- Keeps the outer rings of two back-to-back angular contact bearings 8 mm apart in a spindle turning at 10,000 rpm. An inner spacer of the same length separates the inner rings; any difference changes the 70 N preload.
- The rings are 72 mm outside, in a 72.01 mm housing bore. The faces that touch the spacer run from 63.5 to 72 mm diameter.
- It must also pass oil mist at 1 bar to both bearings. The mist arrives through one 3 mm port in the housing bore, at mid-length. The spacer's angle to that port is left to chance.
- The mist should enter each bearing under its cage: at 29 mm radius, 1 mm inside the bearing's face.
- 300 a year.

Preload depends on length, so this is a plain ring with parallel faces, ground together with its inner spacer. It is 71.9 mm outside and 64 mm inside, which matches the rings' faces and slides freely in the housing.

A groove 3 mm wide and about 1 mm deep runs right round the outside, so the port feeds it at any angle. Four 1 mm jets start in the groove, two toward each bearing, tilted 40° from the radial direction. From the groove's 35 mm radius, a jet that has moved 5 mm sideways has dropped 5 / tan 40° = 6 mm, to 29 mm radius. That is the gap under the cage.

It is turned from 100Cr6 tube. The jets are drilled before hardening, while the steel still takes a 1 mm drill, and the faces are ground last.

The part in FreeCAD (millimetres):

```python
"""Rear outer spacer."""

import FreeCAD as App
import Part
from FreeCAD import Vector

EDGE = 0.5


def spaced(count, start=0):
    return [start + 360 * i / count for i in range(count)]


def on_rim(d, z, angles, rise=0):
    """Places on a diameter; a hole from there climbs toward the axis by `rise` degrees."""
    tilted = App.Placement(Vector(d / 2, 0, z), App.Rotation(Vector(0, 1, 0), 90 + rise))
    return [App.Placement(Vector(), App.Rotation(Vector(0, 0, 1), a)) * tilted for a in angles]


REAR_BEARING_D, REAR_JET_ANGLE = 72, 40
SPACER_W = 8
OUTER_SPACER_WALL, MIST_GROOVE_W, MIST_GROOVE_DEPTH, JET_D = 4, 3, 1, 1
BORE_EDGE = 0.2
JET_DEPTH = 5


def oil_spacer(bearing_d, jet_angle):
    """Outline, mist groove and jets of an outer spacer; two jets aim under the cage of each bearing."""
    d, root = bearing_d - 0.1, bearing_d - 2 * MIST_GROOVE_DEPTH
    outer, inner = d / 2, bearing_d / 2 - OUTER_SPACER_WALL
    groove_z = (SPACER_W - MIST_GROOVE_W) / 2

    # Half section, with the chamfers and the mist groove
    section = [
        (inner + BORE_EDGE, 0),
        (outer - EDGE, 0),
        (outer, EDGE),
        (outer, groove_z),
        (root / 2, groove_z),
        (root / 2, groove_z + MIST_GROOVE_W),
        (outer, groove_z + MIST_GROOVE_W),
        (outer, SPACER_W - EDGE),
        (outer - EDGE, SPACER_W),
        (inner + BORE_EDGE, SPACER_W),
        (inner, SPACER_W - BORE_EDGE),
        (inner, BORE_EDGE),
    ]
    points = [Vector(r, 0, z) for r, z in section]
    face = Part.Face(Part.makePolygon(points + points[:1]))
    ring = face.revolve(Vector(0, 0, 0), Vector(0, 0, 1), 360)

    # Each jet starts 1 mm outside the groove root and breaks through into the bore
    drill = Part.makeCylinder(JET_D / 2, JET_DEPTH + 1, Vector(0, 0, -JET_DEPTH))
    jets = [p for way in (1, -1) for p in on_rim(root, SPACER_W / 2, spaced(2, 45 * way), way * jet_angle)]
    return ring.cut([drill.transformed(p.toMatrix()) for p in jets])


result = oil_spacer(REAR_BEARING_D, REAR_JET_ANGLE)
Part.show(result)
```
